One idler sprocket keeps a conveyor's roller chain tight, and it needs an axle that can be moved along a slotted plate. The slot is 13 mm wide in a 15 mm plate, and an M12 bolt comes through it from behind. The chain's centre runs 30 mm in front of the plate. The idler has a ball bearing with a 15 mm bore, 12 mm wide. At the drive's rated torque, two strands of 3.9 kN leave it at right angles, so 5.5 kN acts on it. A jack screw presses on the axle's side. Sixty a year.

The stub has to clamp, carry the bearing and take the jack screw's tip. A 25 mm body does the first and last: it covers the 13 mm slot and gives the screw a 6.5 mm wall to press on. It is 23.9 mm long, which puts the idler's middle on the chain line with 0.1 mm of play. Were the body round all over, nothing would hold the stub while its bolt is tightened or freed, and it could turn with the bolt. So it has two spanner flats, 22 mm across, milled from 8 mm off the plate to the shoulder. Set to the left and right of the jack screw's tip, they leave the wall under it whole.

The journal is 14.96 mm, with a groove for a circlip. The load acts 6.1 mm from the shoulder: 5,500 × 6.1 / 329 mm³ = 102 MPa, which suits C45.

The back is tapped M12, 20 mm deep, so it ends inside the thick body and leaves the journal solid. Journal and groove are turned on the bar, the thread is cut in a second chucking, and the flats are milled last. Zinc protects it, as it moves and would lose paint.

CAD program (CadQuery, mm):

```python
"""Tension stub."""

import cadquery as cq

FRAME_TUBE = (80, 100, 5, 8)
FRAME_X = 775
FRAME_OUT = FRAME_X + FRAME_TUBE[0] / 2
CHAIN_X = -860
IDLER_BORE = 15
IDLER_W = 12
STUB_D = 25
FLATS, FLATS_AT = 22, 8  # for a spanner: width across, and where they begin, off the plate
IDLER_PAD = (50, 84, 15)  # only the last is used here: the slotted plate is 15 thick too
CIRCLIP = {15: (14.3, 1, 3), 20: (19, 1.2, 3.5), 35: (33, 1.5, 5)}  # DIN 471: groove, thickness, width
PIN_END = 5
RUN = 0.04


def grooved_end(d, at):
    """The corners of a pin's end: a DIN 471 groove that begins at z = at, and a lead-in."""
    groove, thick, _ = CIRCLIP[d]
    r, end, top = (d - RUN) / 2, at + thick + 0.1, at + thick + PIN_END
    return [(r, at), (groove / 2, at), (groove / 2, end), (r, end), (r, top - 1), (r - 1, top), (0, top)]


STUB_L, STUB_TAP = -CHAIN_X - IDLER_W / 2 - 0.1 - FRAME_OUT - IDLER_PAD[2], (12, 20)  # M12

r, deep = STUB_TAP[0] / 2, STUB_TAP[1]
stub = (
    cq.Workplane("XZ")
    .polyline([
        (0, deep), (r, deep), (r, 0), (STUB_D / 2, 0),
        (STUB_D / 2, STUB_L - 2), (STUB_D / 2 - 2, STUB_L), ((IDLER_BORE - RUN) / 2, STUB_L),
        *grooved_end(IDLER_BORE, STUB_L + IDLER_W + 0.2),
    ])
    .close()
    .revolve(360, (0, 0, 0), (0, 1, 0))
)
flats = (  # the jack screw's tip presses between them, on the +y side
    cq.Workplane("XY", origin=(0, 0, FLATS_AT))
    .rarray(FLATS + STUB_D, 1, 2, 1)
    .rect(STUB_D, STUB_D)
    .extrude(STUB_L - FLATS_AT)
)

result = stub.cut(flats)
```
